This is the right half of a robot's wrist fork, which carries the tool drive. It is split at Y = 0. Origin on the pitch axis; X toward the tool, Y left, Z up.

- Idler ring: face at Y = −47, 24.6 mm bore. On a 33 mm circle it has six M3 threads from 30° and a 3 mm dowel at 0°, 4 mm proud.
- Pitch drive: 42 mm square with 2.5 mm corner bevels, centred on the origin. The fork swings ±90° round it. Its two leads, 3.5 and 3.2 mm thick, come out through the idler ring, and are threaded through with plugs of up to 10 x 13 mm.
- Tool drive: same section, X = 39 to 123. M3 holes in top and bottom at Y = ±13, X = 47, 59, 71 and 83. Two 3.2 mm leads leave its rear face and turn right.
- Left half: one 4 mm dowel, 6 mm proud, at X = 34, Z = −18.
- Two leads are tied to this half's top near X = 61.
- Load: 470 N at the idler. Drives reach 80 °C.
- 20 a year.

The pitch drive's corners sweep a radius of √(21² + 18.5²) = 28 mm, so the cross wall starts at X = 29. It ends at 39, where the tool drive's rear face sits against it. In that wall an 8 mm deep pocket lets the leads turn aside, and its 2 mm floor keeps them off the pitch drive.

Two gussets, about 4 mm thick, hold the tool drive above and below with four screws each. Low rails guide its corners in. A triangular window through each gusset saves weight, and the bar left outside the upper one takes the cable tie.

The cheek is 7 mm thick, with an 18 mm cable port. An eye is cut through it beside the wall, where 470 N up or down gives 470 x 29 / (7 x (46³ − 22³) / (6 x 46)) = 6.2 MPa in bending. The shear also bends the 12 mm strips above and below the eye, over its 9 mm length: 235 x 4.5 / (7 x 12² / 6) = 6.3 MPa more, so 12.5 MPa in all. Printed ABS bears about 30 MPa along its layers when cool, but only about half of that at 80 °C, which leaves little in hand. The eye saves just 1 g, so fill it before the part is printed: the stress is then 470 x 29 / (7 x 46² / 6) = 5.5 MPa.

It is printed in ABS, which stands 80 °C, lying on its cheek so that the layers run along the fork. The dowel hole is reamed to 3.97 mm for a press fit.

CAD program (CadQuery, mm):

```python
"""Yoke right."""

import math
import cadquery as cq

UPPER_ARM = 264
TOOL_FACE = 123
CLEAR = 3.4
HEAD_ROOM = 6.2
DOWEL_D = 3
DOWEL_SUNK = 4
LEAD = 0.5  # lead-in of bores and spigots
PRINT_PLAY = 0.2


class Module:
    """A servo module: Z is its axis, with the horn's face at 0."""

    def __init__(self, side, length, row, first, bore, outer):
        self.side = side
        self.length = length
        self.row = row  # side holes lie in two rows, this far from the middle
        self.first = first  # and begin this far behind the horn's face
        self.bore = bore  # idler bearing
        self.outer = outer


SMALL = Module(42, 84, 13, 16, 20, 27)
HOLE_PITCH = 12
IDLER_STACK = 10
IDLER_SHOULDER = 1.2
IDLER_RING_WALL = 6


class Fork:
    """The two cheeks that straddle a pitch module."""

    def __init__(self, module, radius, thick):
        self.module = module
        self.radius = radius
        self.thick = thick

    @property
    def inner(self):
        return (self.module.length + IDLER_STACK) / 2

    @property
    def outer(self):
        return self.inner + self.thick


WRIST_FORK = Fork(SMALL, 21, 7)
CHEEK_EDGE, CHEEK_FLARE = 1.5, 12
LOFT_STEP = 12
WINDOW_R = 2.5
LINK_PIN_HOLE = 3.97
LINK_PIN_DEEP = 7
YOKE_SKIN = [(-24, 55.5, -23, 23, 3), (0, 55.5, -22, 22, 3), (22, 55, -23, 23, 3), (39, 52.5, -25, 25, 3), (60, 39, -25, 25, 3), (80, 26, -25, 25, 3), (93, 21, -25, 25, 3)]
YOKE_CROTCH, YOKE_HOLES, YOKE_GRIP, YOKE_PORT, YOKE_GAP = 29, (2, 3, 4, 5), 3, (92, 24), 14
YOKE_EYE = [(20, -6), (20, 6), (YOKE_CROTCH, 11), (YOKE_CROTCH, -11)]
YOKE_WINDOW = [(43, -23.5), (43, -44), (70, -23.5)]
YOKE_GUARD, YOKE_RAIL, YOKE_RAIL_END, YOKE_LEAD, YOKE_PIN = 2, 2.5, 82, 2, (34, -18)


def block(x, y, z):
    return cq.Workplane("XY").box(x[1] - x[0], y[1] - y[0], z[1] - z[0], centered=False).translate((x[0], y[0], z[0]))


def eased(rows):
    """Rows at even steps, on curves that pass through the given ones without overshooting."""
    rates = [[(v - u) / (b[0] - a[0]) for u, v in zip(a, b)] for a, b in zip(rows, rows[1:])]
    slopes = [rates[0], *([2 * p * q / (p + q) if p * q > 0 else 0 for p, q in zip(a, b)] for a, b in zip(rates, rates[1:])), rates[-1]]
    count = round((rows[-1][0] - rows[0][0]) / LOFT_STEP)
    for i in range(count + 1):
        x = rows[0][0] + i * (rows[-1][0] - rows[0][0]) / count
        k = max(j for j in range(len(rows) - 1) if rows[j][0] <= x)
        h = rows[k + 1][0] - rows[k][0]
        t = (x - rows[k][0]) / h
        yield [(1 + 2 * t) * (1 - t) ** 2 * a + t * (1 - t) ** 2 * h * p + t * t * (3 - 2 * t) * b + t * t * (t - 1) * h * q
               for a, b, p, q in zip(rows[k], rows[k + 1], slopes[k], slopes[k + 1])]


def flowing(rows):
    """A smooth body along X through rounded sections."""
    sections = []
    for x, half, front, back, radius in eased(rows):
        corners = [cq.Vector(x, -half, front), cq.Vector(x, half, front), cq.Vector(x, half, back), cq.Vector(x, -half, back)]
        section = cq.Wire.makePolygon(corners, close=True)
        sections.append(section.fillet2D(radius, section.Vertices()))
    return cq.Workplane(obj=cq.Solid.makeLoft(sections))


def cheek_blank(fork):
    """The round ends and flat outer faces of a fork; it opens out toward the link."""
    flare, reach = math.radians(CHEEK_FLARE), 2 * UPPER_ARM
    start = (-fork.radius * math.sin(flare), fork.radius * math.cos(flare))
    waist = (start[0] + fork.radius * math.cos(flare), start[1] + fork.radius * math.sin(flare))
    return (
        cq.Workplane("XZ")
        .moveTo(*start)
        .threePointArc((-fork.radius, 0), (start[0], -start[1]))
        .lineTo(waist[0], -waist[1])
        .lineTo(waist[0] + reach, -reach)
        .lineTo(waist[0] + reach, reach)
        .lineTo(*waist)
        .close()
        .extrude(fork.outer, both=True)
        .edges("not |Y")
        .fillet(CHEEK_EDGE)
    )


far, half, rear = 3 * SMALL.side, SMALL.side / 2 + PRINT_PLAY / 2, TOOL_FACE - SMALL.length

yoke = flowing(YOKE_SKIN).intersect(cheek_blank(WRIST_FORK))
yoke = yoke.cut(block((-far, YOKE_CROTCH), (-WRIST_FORK.inner, WRIST_FORK.inner), (-far, far)))

# Two gussets hold the tool module's 42 mm case above and below, against the cross wall; rails guide its corners in
yoke = yoke.cut(block((rear, far), (-far, far), (YOKE_RAIL - half, half - YOKE_RAIL)))
guide = [(rear, half), (YOKE_RAIL_END - 2 * YOKE_LEAD, half), (YOKE_RAIL_END, half + YOKE_LEAD), (YOKE_RAIL_END, far), (far, far)]
yoke = yoke.cut(cq.Workplane("XY").polyline(guide + [(x, -y) for x, y in guide[::-1]]).close().extrude(half, both=True))
tip = YOKE_SKIN[-1][0]
mouth = [(tip - 2 * YOKE_LEAD, half - YOKE_LEAD / 2), (tip + YOKE_LEAD, half + YOKE_LEAD)]
yoke = yoke.cut(cq.Workplane("XZ").polyline(mouth + [(x, -z) for x, z in mouth[::-1]]).close().extrude(far, both=True))

# The tool module's leads lie in a pocket of the cross wall, whose floor keeps them off the wrist module's corners
pocket = (
    cq.Workplane("YZ", origin=(rear, 0, 0))
    .rect(*YOKE_PORT)
    .extrude(YOKE_CROTCH + YOKE_GUARD - rear)
    .edges("|X")
    .fillet(2 * WINDOW_R)
)
yoke = yoke.cut(pocket)
yoke = yoke.cut(block((0, rear), (-YOKE_GAP / 2, YOKE_GAP / 2), (YOKE_PORT[1] / 2, far)))
eye = (
    cq.Workplane("XZ", origin=(0, -WRIST_FORK.inner, 0))
    .polyline(YOKE_EYE)
    .close()
    .extrude(far)
    .edges("|Y")
    .fillet(WINDOW_R + 1)
)
window = cq.Workplane("XY").polyline(YOKE_WINDOW).close().extrude(far, both=True).edges("|Z").fillet(WINDOW_R)
yoke = yoke.cut(eye).cut(window)

# Screws through the gussets into the side holes of the tool module
seats = [(TOOL_FACE - SMALL.first - k * HOLE_PITCH, -SMALL.row) for k in YOKE_HOLES]
heads = cq.Workplane("XY", origin=(0, 0, SMALL.side / 2 + YOKE_GRIP)).pushPoints(seats).circle(HEAD_ROOM / 2).extrude(YOKE_GRIP)
yoke = yoke.cut(cq.Workplane("XY").pushPoints(seats).circle(CLEAR / 2).extrude(far, both=True))
yoke = yoke.cut(heads).cut(heads.mirror("XY"))

# The right half
yoke = yoke.cut(block((-far, far), (0, far), (-far, far)))

# The right cheek has a spigot for the idler ring and a hole for its dowel, and passes the harness
radius, port = SMALL.outer / 2 - IDLER_SHOULDER - PRINT_PLAY, SMALL.bore / 2 - 1
ring_r = (SMALL.outer + IDLER_RING_WALL) / 2
outward = cq.Vector(0, -1, 0)
spigot = cq.Solid.makeCone(radius - LEAD, radius, IDLER_SHOULDER, cq.Vector(0, IDLER_SHOULDER - WRIST_FORK.inner, 0), outward)
yoke = yoke.union(cq.Workplane(obj=spigot))
ring_dowel = (
    cq.Workplane("XZ", origin=(0, -WRIST_FORK.inner, 0))
    .center(ring_r, 0)
    .circle((DOWEL_D + PRINT_PLAY) / 2)
    .extrude(DOWEL_SUNK + LEAD)
)
yoke = yoke.cut(ring_dowel)
yoke = yoke.cut(cq.Workplane("XZ").polarArray(ring_r, 30, 360, 6).circle(CLEAR / 2).extrude(far))
yoke = yoke.cut(cq.Workplane("XZ").circle(port).extrude(far))
port_edge = cq.Solid.makeCone(port, port + CHEEK_EDGE, CHEEK_EDGE, cq.Vector(0, CHEEK_EDGE - WRIST_FORK.outer, 0), outward)
yoke = yoke.cut(cq.Workplane(obj=port_edge))

# Dowel hole in the split face
yoke = yoke.cut(cq.Workplane("XZ").center(*YOKE_PIN).circle(LINK_PIN_HOLE / 2).extrude(LINK_PIN_DEEP))
pin_lead = cq.Solid.makeCone(LINK_PIN_HOLE / 2 + LEAD, LINK_PIN_HOLE / 2, LEAD, cq.Vector(YOKE_PIN[0], 0, YOKE_PIN[1]), outward)
yoke = yoke.cut(cq.Workplane(obj=pin_lead))

result = yoke
```
